The drone's battery hangs by flat hooks on headed studs. Each hook is 2 mm thick in a 2.4 mm gap, so it rattles. Something soft between battery and fuselage should push the hooks down onto the studs' lower heads.

It can sit on the middle bar of each hook plate: 5 mm wide, flat and about 60 mm long. With the battery in place, the fuselage's flat belly lies 1.5 mm above that bar. The battery slides 8.4 mm along the aircraft, across the bar, as it goes home, so the piece mustn't roll off. It sees rain and frequent battery changes. There are two per aircraft, 120 a year.

Soft, cheap and replaceable: a strip of self-adhesive foam, cut by laser, needs no tool and no screws.

At 2 mm thick it is squeezed to the 1.5 mm gap, a quarter of its height. If the battery jumps up through the hooks' 0.4 mm of play, the foam is squeezed to 1.1 mm and pushes it back.

The strip is 4.4 mm wide on the 5 mm bar, so 0.3 mm of bar shows on each side and no edge overhangs to catch as the battery slides. It is 30 mm long, half of the bar. The corners are rounded to 1 mm, because a sharp corner is where a stuck strip starts to peel.

The part in CadQuery (millimetres):

```python
"""Hanger pad. Is squeezed against the belly, and so keeps the hooks from rattling on their studs."""

import cadquery as cq

HANGER_PAD = (30, 4.4, 2)

result = (
    cq.Workplane("XY")
    .box(*HANGER_PAD, centered=(True, True, False))
    .edges("|Z")
    .fillet(1)
)
```
